The radio link's T antenna must lie straight across the tail of the craft, clear of the metal frame, and be replaceable without tools. Set your origin on the floor plate's top face, midway between two round posts: 3.5 in diameter, at (±9.9, 0), x right, y forward, z up, mm. Behind the posts the plate ends at y -3. The posts are all you may hold on to, and you are pushed down over them from above. Another fitting sits on the same posts from z 6. The transmitter's case begins at y 3.9. The antenna's wire is 1.2 thick and 55 long, with its axis at y -9.4, z 1.8. Its middle 14.8 is 2.9 thick, and from there a 2.2 thick cable runs forward into the bay. The plug on the cable's end is 2.4 across. The antenna weighs 0.7 g; grass will tug at it. One per craft, 1,000 a year.

Two sleeves press over the posts, joined by a 1.5 mm wall. PA12 powder printing builds sleeves, wall and clips in one piece without tooling. Nylon is stiff, so each sleeve has a 0.8 mm slit in front and its bore is reamed to 3.43 mm; it springs open by 0.07 mm on the 3.5 mm post and grips. A small cone at the bottom leads it on.

Behind each post an arm runs back to y -12 and holds the wire just outside its thick middle. The wire snaps in from behind through a 0.6 mm throat with a flared mouth. A slit ahead of the seat lets the jaws spring. Grass pulling backward should therefore release the antenna before an arm breaks, which a pull test must show.

The arms flare by 2 mm into the wall, inboard and on top, where a tug bends them most. A rib stiffens the wall's upper edge, and a 2.6 mm hole passes the cable and its plug.

CAD program (build123d, mm):

```python
"""Receiver antenna holder, in the craft's coordinates: the brief's origin lies at (0, -57, 4)."""

import math
from build123d import *

PLATE_T = 2
Z_BELLY = 2
Z_DECK = Z_BELLY + PLATE_T
TAIL_X, TAIL_Y = 9.9, -57
SLEEVE_D, TAIL_WALL_Y, TAIL_WALL_T, HOLDER_H = 6.2, -60, 1.5, 6
SLEEVE_BORE = 3.4
DIPOLE_Y = -66.4
DIPOLE_Z = 5.8
DIPOLE_D = 1.2
PLUG_WAY = 2.6
SLIT = 0.8


def outline(corners):
    """A face from corners (x, y, radius)."""
    if sum(a[0] * b[1] - a[1] * b[0] for a, b in zip(corners, corners[1:] + corners[:1])) < 0:
        corners = corners[::-1]
    ends = []
    for k, (x, y, r) in enumerate(corners):
        p = Vector(x, y)
        a, b = ((Vector(*corners[n % len(corners)][:2]) - p).normalized() for n in (k - 1, k + 1))
        half = math.radians(a.get_angle(b)) / 2
        run = r / math.tan(half)
        ends.append((p + a * run, p + (a + b).normalized() * (r / math.sin(half) - r), p + b * run))
    edges = []
    for k, (start, crown, end) in enumerate(ends):
        if corners[k][2]:
            edges.append(Edge.make_three_point_arc(start, crown, end))
        edges.append(Edge.make_line(end, ends[(k + 1) % len(ends)][0]))
    return Face(Wire(edges))


def left(corners):
    return [(-x, y, r) for x, y, r in reversed(corners)]


def pair(x, y):
    return [(x, y), (-x, y)]


def beside(x, corners):
    """An outline (y, z) standing at x."""
    return Plane.YZ.offset(x) * outline(corners)


UP = (Align.CENTER, Align.CENTER, Align.MIN)


def tail_wall():
    """Two sleeves for the standoffs and the wall between them, in plan."""
    with BuildSketch(mode=Mode.PRIVATE) as plan:
        with Locations(*pair(TAIL_X, TAIL_Y)):
            Circle(SLEEVE_D / 2)
        with Locations((0, TAIL_WALL_Y + TAIL_WALL_T / 2)):
            Rectangle(2 * TAIL_X, TAIL_WALL_T)
        with Locations(*pair(TAIL_X, TAIL_Y)):
            Circle(SLEEVE_BORE / 2, mode=Mode.SUBTRACT)
            # slit in front, so that the stiff nylon sleeves spring open and grip
            Rectangle(SLIT, SLEEVE_D, align=(Align.CENTER, Align.MIN), mode=Mode.SUBTRACT)
    return plan.sketch


def sleeve_lead_ins(z):
    with BuildPart(mode=Mode.PRIVATE) as cones:
        with Locations(*[(x, y, z) for x, y in pair(TAIL_X, TAIL_Y)]):
            Cone(SLEEVE_BORE / 2 + 0.4, SLEEVE_BORE / 2, 0.4, align=UP)
    return cones.part


wall, lead_ins, clip_w, clip_h, flare = tail_wall(), sleeve_lead_ins(Z_DECK), 4.4, 3.8, 2
length = TAIL_WALL_Y - DIPOLE_Y + 3.6
with BuildPart() as holder:
    with BuildSketch(Plane.XY.offset(Z_DECK)):
        with Locations(*pair(TAIL_X, TAIL_WALL_Y + 1 - length / 2)):
            RectangleRounded(clip_w, length, 1.2)
    extrude(amount=clip_h)
    fillet(holder.edges().group_by(Axis.Z)[-1], 1)
    extrude(Pos(0, 0, Z_DECK) * wall, HOLDER_H)
    # the arms flare into the wall, inboard and on top
    inner = TAIL_X - clip_w / 2
    root = [(inner - flare, TAIL_WALL_Y, 0), (inner + 1, TAIL_WALL_Y, 0), (inner + 1, TAIL_WALL_Y - flare, 0), (inner, TAIL_WALL_Y - flare, 0)]
    for corners in (root, left(root)):
        extrude(Pos(0, 0, Z_DECK) * outline(corners), clip_h - 1)
    top = Z_DECK + clip_h
    for x, _ in pair(TAIL_X, 0):
        extrude(beside(x - 1.2, [(TAIL_WALL_Y + 0.4, top, 0), (TAIL_WALL_Y - flare, top, 0), (TAIL_WALL_Y + 0.4, top + flare, 0)]), 2.4)
    add(lead_ins, mode=Mode.SUBTRACT)
    with BuildSketch(Plane.YZ):
        with Locations((DIPOLE_Y, DIPOLE_Z)):
            # the dipole snaps in from behind, through a throat with a lead-in
            Circle(DIPOLE_D / 2)
            Polygon((0, 0.3), (-0.9, 0.3), (-3, 0.8), (-3, -0.8), (-0.9, -0.3), (0, -0.3), align=None)
            # slit, so that the stiff nylon jaws can spring
            with Locations((2.5, 0)):
                SlotOverall(5, SLIT)
    extrude(amount=2 * TAIL_X, both=True, mode=Mode.SUBTRACT)
    with Locations((0, TAIL_WALL_Y, Z_DECK + HOLDER_H)):
        Box(2 * TAIL_X - SLEEVE_D / 2 - 1, TAIL_WALL_T + 1, 2, align=(Align.CENTER, Align.MIN, Align.MAX))  # rib
    with Locations(Location((0, TAIL_WALL_Y, DIPOLE_Z), (90, 0, 0))):
        Hole(PLUG_WAY / 2, TAIL_WALL_T)

result = holder.part
```
